A small floor vehicle has two swivel castors at the rear, each hanging under a raised seat that stands on the base plate. Design the seat. Heights are from the floor, the rest from the swivel axis.
- Castor: 70 mm high, top plate 60 x 60 with screw holes on a 48 x 48 grid for M5. The wheel trails 23 mm, swivels all the way round and sweeps a radius of 49 mm.
- Base plate: 2.5 mm steel, top at 33 mm, with a 100 mm hole round the axis. It can be cut to suit the joint.
- A deck prop, 28 mm wide, stands against the seat's inboard side, 54 mm from the axis and 7 to 35 mm ahead of it. On the left castor a splash guard joins the front edge, 35 mm ahead.
- On the outboard side the shell's flange lies on the base plate, from 55 mm off the axis outward.
- Load: 600 N on the wheel, in any swivel position.
- The castor is screwed on from below, with no access above.
- 600 a year.

The castor needs a flat face 70 mm up, 37 mm above the plate, with nothing inside the wheel's sweep. A channel folded from 3 mm S235 does that with two bends. It is 108 mm wide outside, so its legs stand 51 mm from the axis, just beside the 100 mm hole, and the inboard leg meets the deck prop. The outboard leg clears the shell's flange by 1 mm, so it is welded on its inside, near the ends, where the hole leaves room for the bead. At 70 mm long it covers the castor's plate, and the ends stay open.

The worst case is the wheel trailing towards one leg. That leg takes 600 × (52.5 + 23) / 105 = 431 N, which gives 12.3 N m at the screw line. Across the two holes 86 mm³ is left, so 143 MPa, under the steel's 235.

The four 6.4 mm holes take pressed-in M5 nuts, since nobody can hold a nut above. Each leg has two tabs, 10 mm wide and 2.3 mm long. They drop into slots in the base plate, place the seat without a jig for welding, and end 0.2 mm short of the plate's underside.

CAD program (CadQuery, mm):

```python
"""Castor seat. The origin is on the swivel axis at the base plate's top, 33 mm above the floor."""

import cadquery as cq

SKIRT_Z = 33
CLINCH = {3: (4.2, 6.3, 1.5), 4: (5.4, 7.9, 2), 5: (6.4, 8.7, 2)}  # hole, body, height
BASE_T = 2.5
SEAT_W = 108
SEAT_L = 70
SEAT_T = 3
SEAT_R = 3
SEAT_TAB = 10
SEAT_TAB_Y = 27
CASTOR_H = 70
CASTOR_PITCH = 48


def rounded(width, height, radius):
    """A block on the XY plane, as long as the seat, with its two long top edges rounded."""
    return (
        cq.Workplane("XY")
        .box(width, SEAT_L, height, centered=(True, True, False))
        .edges("|Y and >Z")
        .fillet(radius)
    )


top = CASTOR_H + SEAT_T - SKIRT_Z
tabs = (
    cq.Workplane("XY")
    .rarray(SEAT_W - SEAT_T, 2 * SEAT_TAB_Y, 2, 2)
    .rect(SEAT_T, SEAT_TAB)
    .extrude(-(BASE_T - 0.2))
)
seat = (
    rounded(SEAT_W, top, SEAT_R + SEAT_T)
    .cut(rounded(SEAT_W - 2 * SEAT_T, top - SEAT_T, SEAT_R))
    .union(tabs)
    .faces(">Z")
    .workplane(origin=(0, 0, 0))
    .rarray(CASTOR_PITCH, CASTOR_PITCH, 2, 2)
    .hole(CLINCH[5][0])
)

result = seat
```
